On a trumpet slide, a finger ring sits on a 4.5 mm square brass rod that can be shifted to suit the hand. This piece locks the rod. It works in a boss tapped M4 x 0.7; the rod's top face lies at the bottom of the thread, and the boss ends 6.75 mm above it. Children must be able to loosen and tighten it with two fingers. The ring, 25 mm across, stands on the same rod with its centre 27 mm away, and is to keep several millimetres of movement toward the screw, so nothing here should be wider than 14 mm. Skin and sweat touch it every day. The yearly need is 4,000.

It is a plain clamping screw whose tip presses on the rod. The M4 shank is 9.5 mm long before it widens. The boss is 6.75 mm deep, so 2.75 mm stays free above it and the collar cannot land on the boss before the tip clamps. The tip is chamfered to 3 mm, to start easily in the thread.

A 6.5 mm collar and a 4 mm neck lead up to a head 11 mm across and 3 mm thick, which is wide enough for two fingers and within the 14 mm allowed. It stands 14.5 mm above the rod, so fingers clear the boss. The head's edges are rounded for the skin.

It is turned from free-cutting brass rod, knurled on the head and nickel-plated.

The part in FreeCAD (millimetres):

```python
"""Thumbscrew."""

import math

import FreeCAD as App
import Part
from FreeCAD import Vector

SCREW_D = 4

c45 = math.cos(math.radians(45))

shank = Part.makePolygon([
    Vector(0, 0, 17.5),
    Vector(0, 0, 0),
    Vector(3 / 2, 0, 0),
    Vector(SCREW_D / 2, 0, 0.5),
    Vector(SCREW_D / 2, 0, 9.5),
    Vector(6.5 / 2, 0, 10.5),
    Vector(6.5 / 2, 0, 12),
    Vector(4 / 2, 0, 13.5),
    Vector(4 / 2, 0, 14.5),
    Vector(11 / 2 - 0.6, 0, 14.5),
])
lower_arc = Part.Arc(
    Vector(11 / 2 - 0.6, 0, 14.5),
    Vector(11 / 2 - 0.6 + 0.6 * c45, 0, 14.5 + 0.6 - 0.6 * c45),
    Vector(11 / 2, 0, 14.5 + 0.6),
)
rim = Part.LineSegment(Vector(11 / 2, 0, 14.5 + 0.6), Vector(11 / 2, 0, 17.5 - 1))
upper_arc = Part.Arc(
    Vector(11 / 2, 0, 17.5 - 1),
    Vector(11 / 2 - 1 + c45, 0, 17.5 - 1 + c45),
    Vector(11 / 2 - 1, 0, 17.5),
)
top = Part.LineSegment(Vector(11 / 2 - 1, 0, 17.5), Vector(0, 0, 17.5))

profile = Part.Wire(
    shank.Edges
    + [lower_arc.toShape(), rim.toShape(), upper_arc.toShape(), top.toShape()]
)
result = Part.Face(profile).revolve(Vector(0, 0, 0), Vector(0, 0, 1), 360)

Part.show(result)
```
